Technicians watch forty test strips through this lid and open it with one gloved hand, using at most 10 N. Please design it, 500 a year.

Measure from the hinge axis forwards, and from the centre line.
- The hood's recess is 559 mm wide and starts 267.5 mm forward, with 15 mm corners. Its ledge lies 4 mm above the axis. The opening inside is 540 mm wide and starts 258 mm forward.
- A finger scoop, 60 mm wide, is centred 256 mm forward.
- Two friction hinges, 0.45 N m each, sit at ±261 mm. They hold the lid through 26 mm square pads centred 19 mm forward.
- Between the hinges a fixed cover, 490 mm wide, ends 19 mm forward and 6 mm above the axis.
- Behind the axis the hood leaves 12 mm.
- A stay pad (-247 mm, 80 mm forward) and a magnet (265 mm, 228 mm forward) are cemented underneath.

It opens 100° and is wiped with water only.

The strips must stay visible, so the lid is tinted acrylic, 4 mm thick, thermoformed and then routed to outline. Sag under its own weight grows with 1/t², so a 3 mm lid would sag 1.8 times as far across the 540 mm opening.

It weighs about 0.65 kg, centred 142 mm from the axis: 0.65 x 9.81 x 0.142 = 0.9 N m. The hinges add 0.9 N m. At the front edge, 258 mm out, opening takes 1.8 / 0.258 = 7 N.

There a shallow arch, 76 mm wide and 7 mm high, is formed into the sheet. The edge is set back 8 mm, so a gloved finger gets under it from the scoop.

The rear edge stops 21 mm in front of the axis to clear the fixed cover. Only two 32 mm wide ears run on to the hinges. Their ends swing on a 9 mm radius, inside the 12 mm available. The inside corners have 3.5 mm radii, because acrylic cracks from sharp ones.

The part in build123d (millimetres):

```python
"""Lid. x = 0 is the centre line and y runs to the rear; the hinge axis lies at y = 346, 4 mm below the flat underside, which is z = 0."""

from build123d import *

WIDTH = 600
SIDE = WIDTH / 2
LID_X = 278
LID_FRONT = 80
LID_BACK = 325
LID_T = 4
EAR_W, EAR_L, ARCH_W, ARCH_H, ARCH_BACK = 32, 25, 76, 7, 8
CUT = Mode.SUBTRACT


def block(x, y, z, mode=Mode.ADD):
    """A box between two limits on each axis."""
    with Locations((sum(x) / 2, sum(y) / 2, sum(z) / 2)):
        Box(abs(x[1] - x[0]), abs(y[1] - y[0]), abs(z[1] - z[0]), mode=mode)


def outline(*corners):
    """A polygon of (x, y) or (x, y, fillet)."""
    face = Face(Wire.make_polygon([c[:2] for c in corners]))
    for x, y, radius in (c for c in corners if len(c) == 3):
        face = face.fillet_2d(radius, [face.vertices().sort_by_distance((x, y, 0))[0]])
    add(face if face.normal_at().Z > 0 else -face)


def lid_outline():
    with BuildSketch() as plan:
        ear = LID_X - EAR_W
        outline((0, LID_FRONT + ARCH_BACK), (ARCH_W / 4, LID_FRONT + ARCH_BACK, 30), (ARCH_W / 2, LID_FRONT, 10), (LID_X, LID_FRONT, 14), (LID_X, LID_BACK + EAR_L, 2),
                (ear, LID_BACK + EAR_L, 2), (ear, LID_BACK, 3.5), (0, LID_BACK))
        mirror(about=Plane.YZ)
    return plan.sketch


def lid_former(offset=0):
    """All that lies under the lid's lower face, or under a face parallel to it: a plate with the finger arch."""
    radius = (ARCH_W**2 / 4 + ARCH_H**2) / (2 * ARCH_H)
    with BuildPart() as former:
        block((-SIDE, SIDE), (LID_FRONT - 60, LID_BACK + 60), (-1, offset))
        with Locations(Location((0, LID_FRONT, ARCH_H - radius), (90, 0, -90))):
            Sphere(radius + offset)
        split(bisect_by=Plane.XY.offset(-1))
    return former.part


with BuildPart() as lid:
    extrude(lid_outline(), LID_T + ARCH_H + 1)
    add(lid_former(LID_T), mode=Mode.INTERSECT)
    add(lid_former(), mode=CUT)

result = lid.part
```
